This plate closes a greased gear room and carries two bearings of a 2000 W motor. Measure from its joint with the gear case, on the armature axis, positive toward the motor housing.

- Armature bearing 6001 (28 x 8 mm): from 5 to 13 mm. An 11 mm shank passes on through the plate.
- Spindle bearing 608 (22 x 7 mm): 19.26 mm above the axis, from -4.5 to 2.5 mm, free to float endways.
- Gear case: 46 mm register bore on the spindle axis, 5 mm deep. The gear wheel ends at -6 mm.
- Housing: starts at 23 mm, a barrel-sided square 110 mm across outside and 104 inside.
- Four 3.5 mm screws, on an 82 mm square, enter 15 mm square bosses in the housing's corners, centred on a 90 mm square.
- A 90 mm fan starts at 16 mm; its air must leave here, through openings no wider than 6 mm.

Bearing loads reach 384 N on the 6001 and 283 N on the 608, with 71 N of thrust toward the gears. We need 8,000 a year.

Both bearings must keep their centre distance under load, so one rigid piece holds them: die-cast A380 aluminium, with the seats and spigot machined afterwards.

A 45.96 mm spigot, 4 mm long, centres the plate in the gear case and stays clear of the wheel. It is cut away where the shank passes. The shank's hole is 12 mm, and the 0.5 mm gap all round holds back the grease.

The 608 seat is 0.5 mm deeper than the bearing, which lets it float. Seen along the axis the two seats overlap, so they lie one behind the other; the web between them is 1.5 mm along the axis, but only 1.0 mm at its thinnest, on the slant between the edges of the two reliefs. Reliefs in both floors keep the inner rings free.

Air leaves through a slot 64 mm long and 4 mm high on each of the four sides, about 1,020 mm² in all. A 3 mm lip, notched round the housing's corner bosses, enters the housing with 0.1 mm of clearance.

The model, in FreeCAD:

```python
"""Bearing plate."""

import FreeCAD as App
import Part
from FreeCAD import Vector
from math import cos, radians, sin, tan

MODULE = 0.8
HELIX = 12.5
PINION_TEETH = 9
WHEEL_TEETH = 38
OFFSET = MODULE * (PINION_TEETH + WHEEL_TEETH) / 2 / cos(radians(HELIX))  # spindle above armature
B608 = (8, 22, 7)
B6001 = (12, 28, 8)
B608_Z = -4.5
B6001_Z = 5
PILOT_FLOOR, PILOT_RELIEF = B608_Z + B608[2] + 0.5, 16  # the pilot bearing floats
HALF = 55
STOCK = 0.5  # on the machined faces of the die castings
REGISTER_D, REGISTER_L, PINION_ROOM = 46, 4, 15
SPIGOT_D = REGISTER_D - 0.04
CORNER = 41
PLATE_L, PLATE_FLOOR, LIP = 23, 4, 3
SLOT_L = 64  # air outlets, as deep as the floor
PINION_HOLE, RELIEF = 12, 0.5  # the relief keeps a seat's floor off the inner ring
WALL = 3


def polar(r, angle, z=0):
    return Vector(r * cos(radians(angle)), r * sin(radians(angle)), z)


def turned(start, end):
    """A round body about z between two (diameter, z) points."""
    (d0, z0), (d1, z1) = sorted((start, end), key=lambda point: point[1])
    if d0 == d1:
        body = Part.makeCylinder(d0 / 2, z1 - z0, Vector(0, 0, z0))
    else:
        body = Part.makeCone(d0 / 2, d1 / 2, z1 - z0, Vector(0, 0, z0))
    # the seam goes to -y, where it splits no open face
    return body.rotated(Vector(0, 0, 0), Vector(0, 0, 1), -90)


def post(d, z0, z1, draft=0):
    """A boss or hole, d across at z0, that narrows toward z1 by its draft."""
    return turned((d, z0), (d - 2 * abs(z1 - z0) * tan(radians(draft)), z1))


def rectangle(w, h, z, r=0):
    """A centred rectangle, w by h at z with corners r."""
    if not r:
        return Part.makePlane(w, h, Vector(-w / 2, -h / 2, z)).OuterWire
    arcs = []
    for a, x, y in ((0, 1, 1), (90, -1, 1), (180, -1, -1), (270, 1, -1)):
        centre = Vector(x * (w / 2 - r), y * (h / 2 - r), z)
        arcs.append([centre + polar(r, a + b) for b in (0, 45, 90)])
    edges = []
    for arc, following in zip(arcs, arcs[1:] + arcs[:1]):
        edges.append(Part.Arc(*arc).toShape())
        edges.append(Part.makeLine(arc[2], following[0]))
    return Part.Wire(edges)


def pad(w, h, z0, z1, draft=0, r=0):
    """A block or pocket, w by h at z0 with corners r, that narrows toward z1 by its draft."""
    less = 2 * abs(z1 - z0) * tan(radians(draft))
    sections = [rectangle(w - k, h - k, z, r) for z, k in ((z0, 0), (z1, less))]
    return Part.makeLoft(sections, True, True)


def outline(half, z):
    """The motor's section: a barrel-sided square with a bead at each corner."""
    crease, corner = half * 1.09, half * 1.13
    edges = []
    for a in range(0, 360, 90):
        start, end = polar(crease, a - 37, z), polar(crease, a + 37, z)
        edges.append(Part.Arc(start, polar(half, a, z), end).toShape())
        edges.append(Part.Arc(end, polar(corner, a + 45, z), polar(crease, a + 53, z)).toShape())
    return Part.Wire(edges)


def barrel(*rows):
    """A body through outlines, each a row of (half width, z)."""
    return Part.makeLoft([outline(*row) for row in rows], True, True)


def corners(at, body):
    first = body.translated(Vector(at, -at, 0))
    return Part.makeCompound(
        [first.rotated(Vector(0, 0, 0), Vector(0, 0, 1), a) for a in range(0, 360, 90)]
    )


def bearing_plate_casting():
    lip, inner, hub_end = HALF - WALL - 0.1, HALF - WALL - 2.3, B6001_Z + B6001[2]
    room = barrel((inner - 0.7, PLATE_FLOOR), (inner + 0.1, PLATE_L + LIP + 1)).cut(
        corners(CORNER, post(11.5, PLATE_FLOOR, PLATE_L, 2))
    )
    vents = (
        pad(SLOT_L, 3 * HALF, PLATE_FLOOR, -1, -4)
        .fuse(pad(3 * HALF, SLOT_L, PLATE_FLOOR, -1, -4))
        .cut(barrel((43.5, -1), (44, PLATE_FLOOR + 1)))
    )
    register = turned((REGISTER_D + 1.2, 0), (REGISTER_D + 0.6, -REGISTER_L)).cut(
        turned((REGISTER_D - 5, 0), (REGISTER_D - 4.4, -REGISTER_L))
    )
    spindle = Vector(0, OFFSET, 0)
    return (
        barrel((lip + 0.1, PLATE_L - 3), (lip - 0.1, PLATE_L + LIP))
        .cut(corners(CORNER + 4, pad(19.5, 19.5, PLATE_L - 3, PLATE_L + LIP, -3, 5.5)))
        .fuse(barrel((HALF - 0.4, -STOCK), (HALF, PLATE_L)))
        .cut(room)
        .cut(vents)
        .fuse(post(B6001[1] + 8, PLATE_FLOOR, hub_end, 3))  # bearing seats and spigot
        .fuse(register.translated(spindle))
        .cut(post(PINION_ROOM, 0, -REGISTER_L, -3))
        .fuse(post(B608[1] + 6, PLATE_FLOOR, PILOT_FLOOR + 3.5, 10).translated(spindle))
        .fuse(post(B608[1] + 5, 0, B608_Z, 3).translated(spindle))
        .cut(post(B608[1] - 0.6, B608_Z, PILOT_FLOOR - STOCK, 3).translated(spindle))
        .cut(post(B6001[1] - 0.6, hub_end, B6001_Z + STOCK, 3))
        .cut(corners(CORNER, post(4.2, -STOCK, PLATE_L, -1.1)))
    )


facing = post(3 * HALF, 0, B608_Z).cut(post(SPIGOT_D, 0, B608_Z))

result = (
    bearing_plate_casting()
    .cut(facing.translated(Vector(0, OFFSET, 0)))
    .cut(post(B608[1], B608_Z, PILOT_FLOOR).translated(Vector(0, OFFSET, 0)))
    .cut(post(PILOT_RELIEF, B608_Z, PILOT_FLOOR + RELIEF).translated(Vector(0, OFFSET, 0)))
    .cut(post(B6001[1], B6001_Z, PLATE_L))
    .cut(post(B6001[1] - 6, B6001_Z - RELIEF, PLATE_L))
    .cut(post(PINION_HOLE, B608_Z, PLATE_L))
    .removeSplitter()
)
Part.show(result)
```
